Fixtures for different customers look alike in the workshop. Give each one a strip on its front that can carry the fixture's name.

The front face of the fixture block is 150 wide and 59 high. It stands on a base plate that sticks out 4 mm in front of it. Measured from the middle of the face and the top of the base, there are two M3 threads at x ±31, 6 mm up. The strip should not stand out past the base, where it could be knocked. It carries no load, but gets wiped with oily hands. Ten a year.

The strip is a plain piece of 6061 aluminium, 72 x 12 x 3 mm, laser-cut with its two holes and anodised, so that it can be wiped clean.

It stands on the base plate. At 3 mm thick it stays 1 mm inside the base's front edge; only the screws' heads stand 0.65 mm past that edge. The two 3.4 mm holes are 62 apart to suit the threads, and lie in the middle of its height. The ends run 5 mm past the hole centres, which leaves 3.3 mm of metal beside each hole. The 1 mm corner radii take off the sharp points.

The model, in build123d:

```python
"""Name strip. Origin in the middle of the fixture, at the underside of its base plate: the block's front face lies at y = -113, and the base's top at z = 12."""

from collections import namedtuple
from build123d import *

X = Vector(1, 0, 0)
Y = Vector(0, 1, 0)
O = Vector(0, 0, 0)
CUT = Mode.SUBTRACT
CLEAR = {3: 3.4, 4: 4.5, 5: 5.5, 6: 6.6}
COUNTERBORE = {3: 6.5, 4: 8, 5: 10, 6: 11}
Bolts = namedtuple("Bolts", "d length grip way seats head", defaults=["Cap screw"])
BUTTON = "Button screw"


def both(half):
    return (-half, half)


def grid(xs, ys, zs):
    """Every point that the given values of x, y and z make."""
    xs, ys, zs = (v if isinstance(v, (tuple, list)) else (v,) for v in (xs, ys, zs))
    return [Vector(x, y, z) for x in xs for y in ys for z in zs]


NEST_X = 24
FIXTURE_HALF = (75, 113)
FIXTURE_Z = (12, 71)
FIXTURE_AT = Vector(NEST_X, 0, 0)
GATE_BOLTS = Bolts(3, 8, 3, -Y, grid([NEST_X + v for v in both(31)], -FIXTURE_HALF[1] - 3, FIXTURE_Z[0] + 6), BUTTON)


def frame(at, way, across=None):
    """A place whose z points along way."""
    return Plane(origin=at, x_dir=across or (Y if abs(way.X) > 0.9 else X), z_dir=way).location


def rods(d, length, starts, way, mode=Mode.ADD):
    """Round bosses, or holes, from each start along way."""
    with Locations(*[frame(p, way) for p in starts]):
        Cylinder(d / 2, length, align=(Align.CENTER, Align.CENTER, Align.MIN), mode=mode)


def outline(corners):
    """A flat face through corners (u, v) or (u, v, radius)."""
    with BuildSketch() as sketch:
        turn = sum(a[0] * b[1] - a[1] * b[0] for a, b in zip(corners, corners[1:] + corners[:1]))
        Polygon(*[c[:2] for c in (corners if turn > 0 else corners[::-1])], align=None)
        for r in sorted({c[2] for c in corners if len(c) > 2 and c[2]}):
            spots = [Vector(*c[:2]) for c in corners if c[2:] == (r,)]
            fillet([v for v in sketch.vertices() if any((Vector(v) - p).length < 1e-4 for p in spots)], r)
    return sketch.sketch


def oblong(us, vs, r=0):
    return [(us[0], vs[0], r), (us[1], vs[0], r), (us[1], vs[1], r), (us[0], vs[1], r)]


def plane(axis, at):
    """Across x the sketch's axes are y and z, across y they are x and z, across z they are x and y."""
    return Plane.YZ.offset(at) if axis == X else Plane.XZ.offset(-at) if axis == Y else Plane.XY.offset(at)


def prism(axis, limits, corners, mode=Mode.ADD):
    extrude(plane(axis, limits[0]) * outline(corners), amount=limits[1] - limits[0], dir=axis, mode=mode)


def clear(bolts, at=O, sunk=0, through=None):
    """Clearance holes for a row of screws in a piece whose origin is at; sunk: counterbores."""
    rods(CLEAR[bolts.d], through or bolts.grip, [p - at for p in bolts.seats], -bolts.way, CUT)
    if sunk:
        rods(COUNTERBORE[bolts.d], sunk, [p - at for p in bolts.seats], bolts.way, CUT)


with BuildPart() as p:
    prism(Y, (-FIXTURE_HALF[1] - 3, -FIXTURE_HALF[1]), oblong(both(36), (FIXTURE_Z[0], FIXTURE_Z[0] + 12), 1))
    clear(GATE_BOLTS, FIXTURE_AT)

result = p.part
```
